We need a closure for the free end of a large UHF helix antenna. The helix is copper strip wound on a phenolic tube, 370 mm outside with a 2 mm wall, and the closure is bonded into that end.

It must let the radio signal through, and continue the tube smoothly without an edge. The air inside the tube has to escape while the launcher climbs. Launch shakes it at 15 g; afterwards it only sees vacuum, sunlight and cold. There is one on each satellite, so six a year, and a mould would hardly be used.

Radio transparency rules out metal, and six a year rule out a mould. I print the cap from PA12 powder as one hollow dome.

Its outside starts at the tube's 370 mm, tangent to the wall, and curves in to a flat crown of 150 mm. It stands 190 mm high. The wall thins from 5.5 mm at the shoulder to 2.5 mm at the crown.

A spigot 20 mm long fits into the tube. It is 364 mm across in a 366 mm bore, which leaves 1 mm all round for adhesive. The bond covers about 23,000 mm². Even a 1.1 kg cap at 15 g pulls with only 162 N, under 0.01 MPa. The shoulder above the spigot rests on the tube's end and sets the height.

The spigot's gap is this wide for two reasons. Printed PA12 holds only about ±0.3%, or ±1.1 mm on this diameter, so with 0.1 mm all round the cap might not enter the tube at all. PA12 also shrinks more than phenolic, by about 80 × 10⁻⁶ per kelvin: 100 K colder, that is 2.9 mm across the spigot. Held back by the bond, its 2.5 mm wall pulls with about 0.2 MPa, nearly thirty times the launch load, and a thin, stiff glue line would crack from its ends. The 1 mm all round, and 0.45 mm at worst, is filled with a primed low-outgassing silicone that stays rubbery in the cold and holds over 1 MPa. Three shims of the same silicone, cured beforehand and as thick as the measured gap, centre the cap while it cures. They stay in, since the shoulder covers them.

A 20 mm hole in the middle of the crown lets the air out.

The model, in CadQuery:

```python
"""Crosslink cap."""

import cadquery as cq


def tube(d, wall):
    return {"type": "tube", "d": d, "wall": wall}


def arc_radius(dx, dz):
    """Radius of an arc that starts upright and ends dx across and dz up."""
    return (dx**2 + dz**2) / (2 * dx)


PORT = 20  # vent hole in the crown
SPIGOT = 20
PRINT_WALL = 2.5
BOND = 2  # on the diameter: room for the print's tolerance and a bed of silicone
CROSSLINK_D, DOME_HEIGHT, DOME_FLAT = 370, 190, 150
CROSSLINK_FORMER = tube(CROSSLINK_D, 2)

r, flat = CROSSLINK_D / 2, DOME_FLAT / 2
plug = r - CROSSLINK_FORMER["wall"] - BOND / 2
bore, crown = plug - PRINT_WALL, (flat - 1, DOME_HEIGHT - PRINT_WALL)

piece = (
    cq.Workplane("XZ")
    .moveTo(bore, -SPIGOT)
    .lineTo(plug, -SPIGOT)
    .lineTo(plug, 0)
    .lineTo(r, 0)
    .radiusArc((flat, DOME_HEIGHT), -arc_radius(r - flat, DOME_HEIGHT))
    .lineTo(PORT / 2, DOME_HEIGHT)
    .lineTo(PORT / 2, crown[1])
    .lineTo(*crown)
    .radiusArc((bore, 0), arc_radius(bore - crown[0], crown[1]))
    .close()
    .revolve(360, (0, 0), (0, 1))
)

result = piece
```
